Each pole of a 630 A isolating switch closes with two flat blades that pinch fixed copper tongues, 4 mm thick. Design one blade that serves on either side. Heights are above the hinge, switch closed.

- Hinge: 6 mm bolt; a 25 mm domed washer presses the blade on the lower tongue with 730 N.
- Crossbar: 14 mm, at 46 mm. It swings the blades 55 degrees and can push one with 3.7 kN if it jams.
- Upper tongue: its front edge, bevelled to 2 mm, runs from 68.5 to 101 mm. Open blades stand about 3.4 mm apart and must ride onto it.
- Springs: tips of 3 mm wire press the outer face with 80 N each, at 77 and 93 mm, and must not wander.
- A keeper between the blades has a bent tab, 6.3 x 2 mm, at 25 mm.
- Current: 315 A per blade, 8.5 kA for one second.
- Contacts are greased yearly. Our dies cannot coin a bevel on an edge.
- 60,000 a year.

Current sets the section. The blade is hard copper, 3 mm thick and 40 mm wide where the 14.3 mm crossbar hole cuts it. That leaves 25.7 x 3 = 77 mm², so 4.1 A/mm² over a short neck. A fault puts 110 A/mm² there, an estimated 80 K rise in one second, to be tested.

It is stamped and left bare, since grease protects the contact faces. The tip stands 102 mm above the hinge, enough to cover the upper tongue's front edge.

Blades 3.4 mm apart must swallow a 4 mm tongue. A 5 degree lead-in takes 0.7 mm off the inner face at the edge, which opens the mouth to 4.8 mm. It is ground, as the dies cannot coin it, and it runs along both edges because a blade turned round for the other side leads with its other edge.

Each spring tip sits in a coined dimple, 4.4 mm wide, over a 2.5 mm hole that 3 mm wire cannot enter. A 6.5 x 5.5 mm slot clears the keeper's tab and its bend.

The model, in OpenSCAD:

```openscad
// Blade.

$fn = 96;
eps = 0.01;

PLAY = 0.2;  // the hinge bolt in its punched hole
HINGE_HOLE = 6 + PLAY;
BLADE_T = 3;
BLADE_L = 102;
BAR_AT = 46;
SLOT_AT = 25;
SLOT = [6.5, 5.5];
SLOT_R = 0.5;
// lead-in on the inner face, along both edges so that one blade fits either side
LEAD_EDGE = 19;
LEAD_FROM = 57;
LEAD = 0.7;
LEAD_ANGLE = 5;
BLADE_HALF = [
    [10, -14, 1.5],
    [20, -5, 1.5],
    [20, LEAD_FROM - 2, 1.5],
    [LEAD_EDGE, LEAD_FROM, 1.5],
    [LEAD_EDGE, BLADE_L, 2]
];
BLADE = concat(
    BLADE_HALF,
    [for (i = [len(BLADE_HALF) - 1 : -1 : 0]) let (c = BLADE_HALF[i]) [-c[0], c[1], c[2]]]
);
SPRINGS_AT = [77, 93];
// coined at 90 degrees over a small hole, which the tip of the spring covers
DIMPLE_D = 4.4;
DIMPLE_HOLE = 2.5;
BAR_HOLE = 14.3;

run = LEAD / tan(LEAD_ANGLE);

function xy(c) = [c[0], c[1]];
function unit(v) = v / norm(v);

// Points of the arc that rounds corner b, between its neighbours a and c.
function rounded(a, b, c, r, steps = 24) =
    let (
        u = unit(a - b),
        v = unit(c - b),
        half = acos(u * v) / 2,
        centre = b + unit(u + v) * r / sin(half),
        start = b + u * r / tan(half) - centre,
        from = atan2(start[1], start[0]),
        sweep = -sign(cross(u, v)) * (180 - 2 * half)
    )
    [for (i = [0 : steps]) let (t = from + sweep * i / steps) centre + r * [cos(t), sin(t)]];

// A face from [u, v, radius] corners.
module profile(corners) {
    n = len(corners);
    polygon([
        for (i = [0 : n - 1])
            each rounded(
                xy(corners[(i + n - 1) % n]),
                xy(corners[i]),
                xy(corners[(i + 1) % n]),
                corners[i][2]
            )
    ]);
}

module slot() {
    translate([0, SLOT_AT])
        offset(r = SLOT_R)
            square([SLOT[0] - 2 * SLOT_R, SLOT[1] - 2 * SLOT_R], center = true);
}

module lead_in() {
    translate([0, LEAD_FROM + BLADE_L, 0])
        rotate([90, 0, 0])
            linear_extrude(BLADE_L)
                for (side = [0, 1])
                    mirror([side, 0])
                        polygon([
                            [LEAD_EDGE - run, BLADE_T],
                            [LEAD_EDGE + run, BLADE_T - 2 * LEAD],
                            [LEAD_EDGE + run, BLADE_T + eps],
                            [LEAD_EDGE - run, BLADE_T + eps]
                        ]);
}

module hole(d) {
    translate([0, 0, -eps])
        cylinder(d = d, h = BLADE_T + 2 * eps);
}

module dimple() {
    translate([0, 0, -eps])
        cylinder(r1 = DIMPLE_D / 2 + eps, r2 = 0, h = DIMPLE_D / 2 + eps);
    hole(DIMPLE_HOLE);
}

difference() {
    linear_extrude(BLADE_T)
        difference() {
            profile(BLADE);
            slot();
        }
    lead_in();
    for (row = SPRINGS_AT)
        translate([0, row, 0])
            dimple();
    hole(HINGE_HOLE);
    translate([0, BAR_AT, 0])
        hole(BAR_HOLE);
}
```
